Needed: the last length, at either end, of the centre rail that steers a shuttle car. Small wheels grip its flanks and a support wheel runs on top. Distances run from the joint with the next rail towards the free end.

- The next rail is 45 mm wide and 50 mm high, and ends in a 45° cut across its width.
- Guide wheels, 95 mm across, have their axes 70 mm to either side of the middle. They push sideways with up to 2.4 kN.
- With the car against its buffers, the last guide wheel stands at 1,110 mm.
- The support wheel, 45 mm wide, loads the top with 4 kN.
- Feet stand at 0, 592 and 1,210 mm, and are welded under the rail.
- Sag under either load: 0.3 mm at most.
- The floor is free to 1,500 mm.
- 40 a year, for a dry, dusty hall.

The wheels leave 2 × 70 − 95 = 45 mm between them, so the piece continues the 45 × 50 mm section of the next rail. It is simply sawn from S235 bar.

The longest span is 1,210 − 592 = 618 mm. Under 4 kN the bar sags 4,000 × 618³ / (48 × 210,000 × 469,000) = 0.20 mm. Sideways, 2.4 kN bends it 0.15 mm.

It is 1,355 mm long on its centre line. That carries it 145 mm past the last foot and 245 mm past the last guide wheel, so no wheel reaches the end.

One end has the 45° cut that matches the next rail; the other is square, since nothing crosses it. The same piece, turned round, serves the other end of the track. It has no holes.

The model, in build123d:

```python
"""Guide rail end.

X starts at the free, square end: the joint with the next rail lies at x = 1355, and distances from it run towards -X. The top is z = 0.
"""

import math
from functools import cache
from build123d import *

GUIDE_RAIL_W = 45
RAIL_H = 50
MITRE = 45
RAIL_END_L = 1355


def outline(plane, corners):
    """A closed outline through corners (u, v) or (u, v, radius)."""
    area = sum(a[0] * b[1] - a[1] * b[0] for a, b in zip(corners, [*corners[1:], corners[0]]))
    with BuildSketch(plane, mode=Mode.PRIVATE) as sketch:
        Polygon(*[c[:2] for c in corners[::1 if area > 0 else -1]], align=None)
        for u, v, *radius in corners:
            if radius:
                fillet(sketch.vertices().sort_by_distance((u, v, 0))[0], radius[0])
    return sketch.sketch


def rail(width, length, square_start):
    """Rail bar from x = 0; the slanted joints let the wheels pass without a knock."""
    lap = width / 2 * math.tan(math.radians(MITRE))
    first = 0 if square_start else lap
    return outline(Plane.XY, [(-first, -width / 2), (length - lap, -width / 2), (length + lap, width / 2), (first, width / 2)])


@cache
def make_guide_rail_end():
    with BuildPart() as p:
        extrude(rail(GUIDE_RAIL_W, RAIL_END_L, True), -RAIL_H)
    return p.part


result = make_guide_rail_end()
```
